- Upright pivot pin for a stem-gathering arm. The arm swings on it; the pin itself must stay still.
- Datum: top face of the lower plate.
- Lower plate: 12 mm thick, 25 mm bore.
- Upper plate: 20 mm thick, underside at +119 mm, 16.2 mm bore, open above for an M16 lock nut and washer.
- The arm's two steel bearings have 25 mm bores and sit at +2 to +29 mm and +92 to +119 mm.
- The lower bearing brings up to 15 kN sideways, the upper one about 3 kN.
- The distance between the plates varies a little after welding, and tightening must not pull them together.
- It is fitted from below. 160 a year.

Clamping the pin to one plate only answers two needs at once: it cannot turn, and the plates are not drawn together. The 24.92 mm shank ends in a shoulder that meets the upper plate's underside. A 16 mm neck passes through the plate, and the M16 nut clamps the 20 mm between them.

The head, 35 mm across and 5 mm thick, hangs 1 mm below the lower plate, which leaves room for what welding does to the gap. Two flats, 30 mm apart, hold it while the lock nut is turned.

The lower bearing's load acts 22 mm above the middle of the lower plate. About 13 kN × 22 mm = 286 kNmm bends the shank to some 190 MPa, which tempered 42CrMo4 carries easily.

The steel bearings slide on the pin, so after turning it is induction hardened and ground. A rounded relief under the head gives the wheel its run-out.

The part in CadQuery (millimetres):

```python
"""Collector pin, upright as fitted. z = 0 is the upper face of its head, 13 mm below the lower plate's top face."""

import math
import cadquery as cq

PLAY = 0.08  # off a pin, in its bore
CLEAR = 1  # under the head of a pin that is clamped at its other end
ROOF_Z, ROOF_T, SHELF_Z = 355, 20, 224
ACC_PIN_D = 25
HEXAGON = {12: (18, 10.8, 14.9), 16: (24, 14.8, 19.1), 20: (30, 18, 22.8), 24: (36, 21.5, 27.1)}  # ISO 7040 lock nuts: spanner, hexagon's height, height
WASHER = {12: (13, 24, 2.5), 16: (17, 30, 3), 20: (21, 37, 3), 24: (25, 44, 4)}
PITCH = {5: 0.8, 6: 1, 8: 1.25, 10: 1.5, 12: 1.75, 16: 2, 20: 2.5, 24: 3}
HEAD_FLATS = {30: 27, 35: 30, 40: 36, 44: 36, 50: 46}  # hold a round head against its lock nut or keeper

d = ACC_PIN_D
shoulder = ROOF_Z - SHELF_Z + CLEAR
head = 35
thick = 5
size = 16
lip = ROOF_T

length, collar = math.ceil(WASHER[size][2] + HEXAGON[size][2] + 1.5 * PITCH[size]), WASHER[size][2] - 1
pitch = PITCH[size]
root, relief = round(size - 1.4 * pitch, 1), math.ceil(1.5 * pitch)
collar_end = shoulder + lip + collar
end = shoulder + lip + length
ground = d - PLAY
wheel_r = (d - 1.2) / 2

pin = (
    cq.Workplane("XZ")
    # A head below z = 0
    .moveTo(0, -thick)
    .lineTo((head - 3) / 2, -thick)
    .lineTo(head / 2, 1.5 - thick)
    .lineTo(head / 2, 0)
    # The rounded relief for the grinding wheel, from a shoulder at z = 0 to the ground diameter
    .lineTo(wheel_r + 0.5, 0)
    .tangentArcPoint((-0.5, 0.5))
    .lineTo(wheel_r, 1.5)
    .tangentArcPoint((0.5, 0.5))
    .lineTo(ground / 2, 2)
    # A shoulder, a collar that centres plate or washer, a relief and the thread
    .lineTo(ground / 2, shoulder - 1)
    .lineTo(ground / 2 - 1, shoulder)
    .lineTo(size / 2, shoulder)
    .lineTo(size / 2, collar_end)
    .lineTo(root / 2, collar_end)
    .lineTo(root / 2, collar_end + relief)
    .lineTo(size / 2, collar_end + relief)
    .lineTo(size / 2, end - pitch)
    .lineTo(size / 2 - pitch, end)
    .lineTo(0, end)
    .close()
    .revolve(360, (0, 0), (0, 1))
)

flats = (
    cq.Workplane("XY")
    .rarray(1, HEAD_FLATS[head] + head, 1, 2)
    .rect(head, head)
    .extrude(-thick)
)

result = pin.cut(flats)
```
